Fingers must be kept out of a chain drive on a conveyor. The guard has a flat back and a removable flat face; this part is welded to the back and closes the edge between them.

- Sprocket axes: 290 mm apart, the line between them leaning 23.5° from upright, large sprocket below
- Chain: runs 42 mm from the lower axis and 30 mm from the upper one, measured to its outside; 13.5 mm wide, starting 2.6 mm from the back
- Adjustment: the lower sprocket moves up to 10 mm down and 4 mm up
- Above: goods pass 38 mm over the upper axis and must not touch the guard
- Wood dust falls in and must not collect
- Quantity: 25 a year

The two ends have different problems. At the top the band must pass between a chain at 30 mm and goods at 38 mm. An outside radius of 34 mm in 1.5 mm sheet leaves 2.5 mm to the chain and 4 mm to the goods.

At the bottom the sprocket moves. Set fully down, the chain reaches 52 mm from the original axis, so the outside radius is 60 mm and 6 mm stays free. Straight runs join the two arcs.

The band is 20 mm deep, which leaves about 4 mm between chain and face. It is one laser-cut strip of DC01, about 870 mm long, rolled to shape, TIG-welded to the back and powder-coated with it. No die is needed for 25 a year.

The strip's ends don't meet. They leave a 3 mm gap at the band's lowest point for dust to fall out. On the leaning line between the axes the gap would miss that point by 23.5°, and dust would collect at least 4 mm deep below its lip. So it is turned 23.5° about the lower axis, 24 mm along the strip.

The part in CadQuery (millimetres):

```python
"""Long guard band.

The origin lies on the lower sprocket's axis, which is the gearbox's output, against the guard's back.
x runs to the upper axis, that of the driven shaft, and so leans 23.5 degrees from upright in use; z runs to the guard's face.
"""

import math
import cadquery as cq

NEAR_Z = 888
BEAM_TOP = 510
GEAR_BASE = 84
PAD_T = 10
JACK_GAP = 18
JACK_BASE = GEAR_BASE + JACK_GAP  # from its output down to its pad
LOW_GEAR_Z = BEAM_TOP + PAD_T + JACK_BASE
LOW_LEAN = 23.5
LONG_DRIVE = (NEAR_Z - LOW_GEAR_Z) / math.cos(math.radians(LOW_LEAN))
GUARD_R = (60, 34)
GUARD_BAND_T = 1.5
GUARD_DEPTH = 20


def guard_shape(centres, inset=0):
    """About the gearbox's output, and up to the driven shaft at centres along x."""
    low, high = (r - inset for r in GUARD_R)
    angle = math.asin((low - high) / centres)
    u, v = math.sin(angle), math.cos(angle)
    return (
        cq.Workplane("XY")
        .moveTo(low * u, -low * v)
        .lineTo(centres + high * u, -high * v)
        .threePointArc((centres + high, 0), (centres + high * u, high * v))
        .lineTo(low * u, low * v)
        .threePointArc((-low, 0), (low * u, -low * v))
        .close()
        .extrude(GUARD_DEPTH)
    )


centres = LONG_DRIVE

# The gap for dust, turned from the line between the axes to the lowest point, which lies toward +y
gap = (
    cq.Workplane("XY")
    .polyline([(0, 0), (-2 * GUARD_R[0], 3), (-2 * GUARD_R[0], -3)])
    .close()
    .extrude(GUARD_DEPTH)
    .rotate((0, 0, 0), (0, 0, 1), -LOW_LEAN)
)

band = guard_shape(centres).cut(guard_shape(centres, GUARD_BAND_T)).cut(gap)

result = band
```
